We need the blade for hand-held bypass snips: 400,000 a year, two per tool, one turned over on the other.

Datum: pivot centre on the inner face; x toward the tail, y toward the blade's own handle.
- Pivot: a 3.9 mm shank. The two blades together fill 3.6 mm under its head.
- Reach: 50 to 60 mm ahead of the pivot, at most 15 mm wide.
- A plastic handle surrounds the rear part. It spans y = 4.2 to 15 over x = 32 to 85 and is 11 mm thick. Keep clear of a spring pocket (x = 16 to 26, up to y = 7.9) and a recess (x = 33 to 49, up to y = 5.1).
- Round the pivot the handle covers only the outer face, with a cheek. This is a fan: a round point of 5.1 mm radius about the pivot, straight edges running back at 36.5 degrees to either side of x, and a heel at radius 12.8. Leave 0.3 mm of bare steel round it for the handle's mould to shut on.
- Opening stop: the other handle's nose, face at y = -2.7 from x = 13.6 when closed. It turns 41 degrees clockwise relative to this blade. Stay inside radius 15.6 there.

Loads: 150 N at x = -20; 100 N from the hand at x = 75. Sap, rain, alcohol. Must cut in either hand.

Sap and rain call for stainless, and a fine edge calls for hardness, so I use 420 at about 53 HRC. It is blanked from strip, reamed, hardened and ground to 1.8 mm, half of the 3.6 mm stack.

The blade reaches 54 mm and tapers to a 0.5 mm tip radius. Its inner face is flat round the pivot, then bows 0.15 mm toward the other blade by the tip. The pair therefore press together without help from the hand's twist. A 21 degree bevel carries an edge honed at 40 degrees, and the outer face thins from x = -26.

The hole is 4 mm, for 0.1 mm of play. A tooth on the round heel, out to radius 15.1 mm, lands on the nose at 41 degrees.

The tang passes above the pocket and the recess and ends at x = 92, past the hand's load. Its neck beside the pocket, at x = 16, is 7.1 mm deep: 100 x 59 / (1.8 x 7.1² / 6) = 390 MPa, which is safe. A 2.4 mm hole lets the handle's plastic lock through.

The part in FreeCAD (millimetres):

```python
"""Blade."""

from math import cos, radians, sin, sqrt, tan

import FreeCAD as App
import Part
from FreeCAD import Vector

OPENING = 41
HALF = 5.5  # half the thickness of a handle
HUB_R, HUB_ANGLE = 5.1, 36.5  # the cheek is a fan with a round point
HEEL_R, TOOTH_R, SWING_R = 12.8, 15.1, 15.6
NOSE_Y = 2.7
LEDGE = 0.3  # bare steel round the cheek, for the mould to shut on
PIVOT_D = 4
BLADE_T = 1.8
BLADE_L, TIP_R, POINT_ANGLE = 54, 0.5, 6.2
BEVEL_ANGLE, BEVEL_Z, EDGE_ANGLE = 21, 0.05, 40  # a wide bevel, and the honed edge on it
BEVEL_L, RUNOUT_R = 41.5, 5.7
TAPER_X, TAPER_ANGLE = -26, 2.5  # the outer face thins from here to the tip
BOW, BOW_X = 0.15, -14  # from where the open edges cross, each blade bows toward the other: they press with about 2 N
TANG = [(21, 17.5, 3), (32, 13, 5), (72, 13, 20), (92, 10.4, 1.3), (92, 7.4, 1.3), (68, 8.3, 20), (54, 6.5, 20),
        (34, 6.5, 20), (15.8, 9.4, 2.5), (15.8, 2.5, 1)]  # x, y, radius
ANCHOR_D, ANCHOR_AT = 2.4, (21, 12.9)  # the handle locks through the tang
SHOULDER = (21.2, 20)
TAIL = (111, 7.7)


def polar(r, angle):
    return r * cos(radians(angle)), r * sin(radians(angle))


def turned(point, angle):
    x, y = point
    c, s = polar(1, angle)
    return x * c - y * s, x * s + y * c


def flip(point):
    return point[0], -point[1]


def fan(offset, run):
    """A point of the cheek's outer edge, run mm on from the hub and moved out by offset."""
    return turned((run, HUB_R + offset), HUB_ANGLE)


def heel(r, offset=0):
    """Where the circle r about the pivot meets the cheek's inner edge."""
    return flip(fan(offset, sqrt(r**2 - (HUB_R + offset) ** 2)))


def bow(x):
    """Height of the blade's inner face at x, in front of BOW_X."""
    return -BOW * ((x - BOW_X) / (BLADE_L + BOW_X)) ** 2


def tooth_face(x):
    """A point of the tooth's stop face, which lies on the other half's nose at x when the snips are open."""
    return turned((x, -NOSE_Y), -OPENING)


APEX_X = TIP_R - BLADE_L - TIP_R / sin(radians(POINT_ANGLE))
# The root is where the edge line meets the rim of the bare ledge, LEDGE outside the cheek's outer edge
ROOT_RUN = (HUB_R + LEDGE + APEX_X * sin(radians(HUB_ANGLE))) / sin(radians(POINT_ANGLE - HUB_ANGLE))
ROOT = (APEX_X + ROOT_RUN * cos(radians(POINT_ANGLE)), ROOT_RUN * sin(radians(POINT_ANGLE)))
BLADE = [(APEX_X, 0, TIP_R), (*ROOT, 6), (*fan(LEDGE, SWING_R), 3), *TANG,
         (HEEL_R + LEDGE, 1, 1), (*polar((HEEL_R + LEDGE) / cos(radians(24)), -24), HEEL_R),
         (*tooth_face(HEEL_R), 0.3), (*tooth_face(TOOTH_R - 0.25), 0.3), (*heel(TOOTH_R, LEDGE), 0.5), (*flip(ROOT), 6)]
EDGE_PLANE = App.Placement(
    Vector(-BLADE_L, (-BLADE_L - APEX_X) * tan(radians(POINT_ANGLE)), 0),
    App.Rotation(Vector(0, 0, 1), POINT_ANGLE),
)


def rounded(corners):
    """A closed outline from corners (x, y, radius)."""
    points = [Vector(x, y, 0) for x, y, _ in corners]
    arcs = []
    for i, (_, _, r) in enumerate(corners):
        point = points[i]
        back = (points[i - 1] - point).normalize()
        ahead = (points[(i + 1) % len(points)] - point).normalize()
        middle = (back + ahead).normalize()
        half_angle = back.getAngle(ahead) / 2
        setback = r / tan(half_angle)
        arcs.append((point + back * setback, point + middle * (r / sin(half_angle) - r), point + ahead * setback))
    edges = []
    for arc, following in zip(arcs, arcs[1:] + arcs[:1]):
        edges.append(Part.Arc(*arc).toShape())
        edges.append(Part.makeLine(arc[2], following[0]))
    return Part.Wire(edges)


toe = -BLADE_L - 1

# From the side: the tapered outer face and the bowed inner face
side_y = SHOULDER[1]
bow_mid = (BOW_X + toe) / 2
lines = Part.makePolygon([
    Vector(toe, side_y, bow(toe)),
    Vector(toe, side_y, BLADE_T - (TAPER_X - toe) * tan(radians(TAPER_ANGLE))),
    Vector(TAPER_X, side_y, BLADE_T),
    Vector(TAIL[0], side_y, BLADE_T),
    Vector(TAIL[0], side_y, 0),
    Vector(BOW_X, side_y, 0),
])
inner = Part.Arc(
    Vector(BOW_X, side_y, 0),
    Vector(bow_mid, side_y, bow(bow_mid)),
    Vector(toe, side_y, bow(toe)),
).toShape()
side = Part.Face(Part.Wire(lines.Edges + [inner])).extrude(Vector(0, -2 * side_y, 0))

# From above: the outline with the pivot and anchor holes
outline = Part.Face(rounded(BLADE)).extrude(Vector(0, 0, 2 * HALF)).translated(Vector(0, 0, -HALF))
pivot_hole = Part.makeCylinder(PIVOT_D / 2, 2 * HALF, Vector(0, 0, -HALF))
anchor_hole = Part.makeCylinder(ANCHOR_D / 2, 2 * HALF, Vector(*ANCHOR_AT, -HALF))
blade = side.common(outline).cut(pivot_hole).cut(anchor_hole)

# Bevel and honed edge, each as the wheel sweeps it, with a round run-out
wheel_at = EDGE_PLANE * App.Placement(Vector(BEVEL_L, RUNOUT_R, -BOW), App.Rotation())
for z, angle in ((BEVEL_Z, BEVEL_ANGLE), (-BOW, EDGE_ANGLE)):
    foot, top = (RUNOUT_R + (height - z) / tan(radians(angle)) for height in (-BOW, BLADE_T + 1 - BOW))
    runout = Part.makeCone(foot, top, BLADE_T + 1, Vector(0, 0, 0), Vector(0, 0, 1), 180)
    runout.rotate(Vector(0, 0, 0), Vector(0, 0, 1), -90)
    section = Part.makePolygon([
        Vector(0, -foot, 0),
        Vector(0, foot, 0),
        Vector(0, top, BLADE_T + 1),
        Vector(0, -top, BLADE_T + 1),
        Vector(0, -foot, 0),
    ])
    wheel = Part.Face(section).extrude(Vector(-BLADE_L, 0, 0)).fuse(runout)
    wheel.Placement = wheel_at
    blade = blade.cut(wheel)

result = blade
Part.show(result)
```
